Please design the holder that keeps a small lens in front of an LED, so that the light enters a lamp housing as a parallel beam. Each instrument has four, so 160 a year.

Distances run outward from the housing's flat face:

- Lens: 18 mm across, 3 g, with a 2 mm thick edge. Its flat side faces the LED and must lie at 2 mm. Its crown reaches into the housing's 20 mm port, which is too wide to hold it.
- Heat sink: its 36 x 28 mm base must lie at 14 mm. Two M3 screws, 29 mm apart on the long centre line, run from it into the housing.
- LED: on the heat sink, centred on the lens. Its round board is 18 mm across and 1.6 mm thick, and its dome reaches down to 7 mm.
- Two wires, already soldered on and 1.8 mm thick when twisted, leave parallel to the long side, 6 mm off centre.

Three of the four holders sit side by side at 30 mm pitch across their short side. Stray light must stay low. The air is clean and dry, 10 to 35 °C.

The holder sets one distance, from the lens's flat to the heat sink: 14 − 2 = 12 mm. A single block between housing and sink does this without adjustment.

The block is 36 x 28 x 14 mm. It matches the sink's base and leaves 2 mm to the next holder at 30 mm pitch. Both M3 screws pass through 3.4 mm holes, so they clamp sink, block and housing together.

From the housing side, an 18.05 mm seat 2 mm deep takes the lens edge. The lens's flat stops on a ledge with a 16.5 mm opening, and cement holds it, since the port cannot. From the other side a 20 mm bore clears the LED's board by 1 mm all round.

The wires leave through a notch 4 mm wide and 4 mm deep. It is open toward the sink, so the LED goes in with its wires already soldered and nothing has to be threaded through.

The block is milled from aluminium 6061 and anodised black to absorb stray light.

The model, in CadQuery:

```python
"""Collector cell. z = 0 lies on the lamp housing; the lens is cemented in from there, with its flat side to the LED."""

import cadquery as cq

DROP_IN = 0.05
CLEARANCE = {2: 2.4, 2.5: 2.9, 3: 3.4, 4: 4.5, 5: 5.5, 6: 6.6, 8: 9}
LIGHT_D = 20
LAMP_HALF = 18
CELL_T = 14
COLLECTOR_D = 18
COLLECTOR_EDGE = 2
SINK_W = 28
SINK_HOLES = 29
LED_NOTCH = 4
LED_NOTCH_Y = 6

notch = (
    cq.Workplane("XY", origin=(-LAMP_HALF, LED_NOTCH_Y, CELL_T - LED_NOTCH))
    .box(LAMP_HALF, LED_NOTCH, LED_NOTCH, centered=(False, True, False))
)

cell = (
    cq.Workplane("XY")
    .box(2 * LAMP_HALF, SINK_W, CELL_T, centered=(True, True, False))
    .faces(">Z")
    .workplane(origin=(0, 0, 0))
    .hole(COLLECTOR_D - 1.5)
    .faces("<Z")
    .workplane(origin=(0, 0, 0))
    .circle((COLLECTOR_D + DROP_IN) / 2)
    .cutBlind(-COLLECTOR_EDGE)
    .faces(">Z")
    .workplane(origin=(0, 0, 0))
    .circle(LIGHT_D / 2)
    .cutBlind(-(CELL_T - 2 * COLLECTOR_EDGE))
    .cut(notch)
    .faces(">Z")
    .workplane(origin=(0, 0, 0))
    .pushPoints([(-SINK_HOLES / 2, 0), (SINK_HOLES / 2, 0)])
    .hole(CLEARANCE[3])
)

result = cell
```
